- Fixed frame of an air slide. Datum: centre of its rear face; Z forward, X across, Y away from the machine.
- Two 15.86 mm shafts at X ±47.6. Each runs in two ball bushings, 28.575 x 38.1 mm, centred at Z 26 and 106, with a loose spacer between, N5000-112 rings and 3.2 mm seals outside.
- Cylinder on Z: 38.1 mm square, its front face at Z 47.6, with a 19 mm pilot 10 mm long. Two 1/4-20 x 63.5 mm screws from the front, at X ±14, enter it 10 mm.
- The rod's hexagon, 12.8 mm over corners, passes to the front.
- Machine: four 3/8 in socket screws at X ±26.2, Z 60.3 and 111.1, heads on +Y.
- Switch brackets on +Y: 1/4-20 pairs, 28 mm apart along X, centred at X 47.6, Z 8.2 and X -47.6, Z 122.
- Soft 39 mm pads strike the rear face round each shaft.
- Loads: 264 N per front bushing; 7.8 kN shock through the cylinder screws.
- Light weight matters; 1,000 a year.

Weight points to aluminium: this body has about 1.2 kg, and a steel one would have 3.4 kg. At 1,000 a year an extrusion die pays, and it gives the outline with four shallow channels in each broad face.

The bushings of one shaft must line up, so each 28.575 mm bore runs straight through in one set-up. Ring grooves near the mouths and the loose spacer make a shoulder unnecessary. The rear seals lie 2.5 mm deep, so the pads strike metal and not the seals.

A notch 53 mm wide and 47.6 mm deep takes the cylinder and leaves 6.8 mm of wall to each guide bore, or 5.9 mm at the ring groove. A 19.05 mm seat in its floor centres the pilot. The 14 mm rod hole clears the hexagon's corners by 0.6 mm. The cylinder screws' heads sit 29 mm deep in the front face, which leaves their 63.5 mm length 10 mm to enter the cylinder. The thickness of 41.3 mm leaves 5.2 mm over the guide bores at the channels, and 4.2 mm over their ring grooves.

CAD program (FreeCAD, mm):

```python
"""Body."""

import math

import FreeCAD as App
import Part
from FreeCAD import Vector

INCH = 25.4
EDGE = 0.3  # broken edge
LEAD = 0.5  # lead-in of bores and spigots
DRILL_ANGLE = 118
SIDES = (1, -1)
QUARTER_D, QUARTER_DRILL = 6.35, 5.1  # 1/4-20
CYLINDER_SCREW_CLEAR, CYLINDER_SCREW_COUNTERBORE = 6.8, 10.3
SHAFT_X = 1.875 * INCH
GUIDE_BORE = 1.125 * INCH
RING_GROOVE_D, RING_GROOVE_W, RING_GROOVE_Z = 30.4, 1.42, 3.2
REAR_SEAL_DEPTH, FRONT_SEAL_DEPTH = 2.5, 0.5  # the rear seals lie deeper than a shock pad sinks in
BODY_L, BODY_W, BODY_T = 5.125 * INCH, 5.625 * INCH, 1.625 * INCH
BODY_CORNER = 1
CHANNEL_W, CHANNEL_DEPTH = 16, 1.2
CHANNEL_XS = (-SHAFT_X, -8.8, 8.8, SHAFT_X)
NOTCH_L, NOTCH_W, NOTCH_R = 1.875 * INCH, 53, 6
MOUNT_X, MOUNT_Z, MOUNT_PITCH = 26.2, 60.3, 2 * INCH  # for 3/8 in socket cap screws
MOUNT_D, MOUNT_BORE, MOUNT_BORE_DEPTH = 10.3, 16.5, 10
BRACKET_PITCH, BRACKET_Z = 28, 8.2  # 1/4-20 pairs for switch brackets
BRACKET_TAP, BRACKET_DRILL = 7, 9.2
ROD_WAY_D = 14
NOSE_SEAT_D, NOSE_SEAT_DEPTH = 3 / 4 * INCH, 10.5
CYLINDER_SCREW_X, CYLINDER_SCREW_GRIP = 14, 53.5
MOUNT_HOLES = [(side * MOUNT_X, MOUNT_Z + k * MOUNT_PITCH) for k in (0, 1) for side in SIDES]
BRACKET_HOLES = [(side * SHAFT_X + k * BRACKET_PITCH / 2, z) for side, z in ((1, BRACKET_Z), (-1, BODY_L - BRACKET_Z)) for k in (1, -1)]


def point_length(d):
    return d / 2 / math.tan(math.radians(DRILL_ANGLE / 2))


def stepped_hole(place, *steps, mouth=0.0, point=False):
    """A hole along -Z from (diameter, depth) steps, with a chamfered mouth, ending flat or in the drill's point."""
    first, (last, bottom) = steps[0][0] / 2, steps[-1]
    points = [(0, 0), (first + mouth, 0)] if mouth else [(0, 0)]
    for (d, depth), top in zip(steps, [mouth] + [step[1] for step in steps]):
        points += [(d / 2, -top), (d / 2, -depth)]
    points.append((0, -bottom - point * point_length(last)))
    outline = Part.makePolygon([Vector(r, 0, z) for r, z in points + points[:1]])
    hole = Part.Face(outline).revolve(Vector(0, 0, 0), Vector(0, 0, 1), 360)
    hole.Placement = place
    return hole


def tapped(place, d, drill, tap_depth, drill_depth):
    return stepped_hole(place, (d, tap_depth), (drill, drill_depth), mouth=EDGE, point=True)


def port_side(x, y, z):
    """A place on the +Y side, its Z pointing out of the face."""
    return App.Placement(Vector(x, y, z), App.Rotation(Vector(1, 0, 0), -90))


def rear_side(x, y, z=0):
    """A place on a rear face, its Z pointing out of the face."""
    return App.Placement(Vector(x, y, z), App.Rotation(Vector(1, 0, 0), 180))


def front_side(x, y):
    """A place on the front face, its Z pointing out of the face."""
    return App.Placement(Vector(x, y, BODY_L), App.Rotation())


def body_outline():
    """The extruded section: four shallow channels in each broad face."""
    x, y, half = BODY_W / 2, BODY_T / 2, CHANNEL_W / 2
    face = [(-x, BODY_CORNER - y), (BODY_CORNER - x, -y)]
    for middle in CHANNEL_XS:
        face += [(middle - half, -y), (middle - half + CHANNEL_DEPTH, CHANNEL_DEPTH - y), (middle + half - CHANNEL_DEPTH, CHANNEL_DEPTH - y), (middle + half, -y)]
    face += [(x - BODY_CORNER, -y), (x, BODY_CORNER - y)]
    return face + [(-u, -v) for u, v in face]


outline = [Vector(x, y, 0) for x, y in body_outline()]
body = Part.Face(Part.makePolygon(outline + outline[:1])).extrude(Vector(0, 0, BODY_L))

notch = Part.makeBox(NOTCH_W, 2 * BODY_T, 2 * NOTCH_L, Vector(-NOTCH_W / 2, -BODY_T, -NOTCH_L))
notch = notch.makeFillet(NOTCH_R, [e for e in notch.Edges if e.BoundBox.YLength > BODY_T])
body = body.cut(notch)

holes = []
for side in SIDES:
    for place, sunk in ((rear_side(side * SHAFT_X, 0), REAR_SEAL_DEPTH), (front_side(side * SHAFT_X, 0), FRONT_SEAL_DEPTH)):
        holes.append(stepped_hole(place, (GUIDE_BORE, sunk + RING_GROOVE_Z), (RING_GROOVE_D, sunk + RING_GROOVE_Z + RING_GROOVE_W), (GUIDE_BORE, BODY_L / 2), mouth=LEAD))
    holes.append(stepped_hole(front_side(side * CYLINDER_SCREW_X, 0), (CYLINDER_SCREW_COUNTERBORE, BODY_L - NOTCH_L - CYLINDER_SCREW_GRIP), (CYLINDER_SCREW_CLEAR, BODY_L - NOTCH_L), mouth=EDGE))
holes.append(stepped_hole(rear_side(0, 0, NOTCH_L), (NOSE_SEAT_D, NOSE_SEAT_DEPTH), (ROD_WAY_D, BODY_L), mouth=EDGE))
holes.append(stepped_hole(front_side(0, 0), (ROD_WAY_D, 1), mouth=LEAD))
for x, z in MOUNT_HOLES:
    holes.append(stepped_hole(port_side(x, BODY_T / 2, z), (MOUNT_BORE, MOUNT_BORE_DEPTH), (MOUNT_D, BODY_T), mouth=EDGE))
for x, z in BRACKET_HOLES:
    holes.append(tapped(port_side(x, BODY_T / 2, z), QUARTER_D, QUARTER_DRILL, BRACKET_TAP, BRACKET_DRILL))
for hole in holes:
    body = body.cut(hole)

result = body.removeSplitter()
Part.show(result)
```
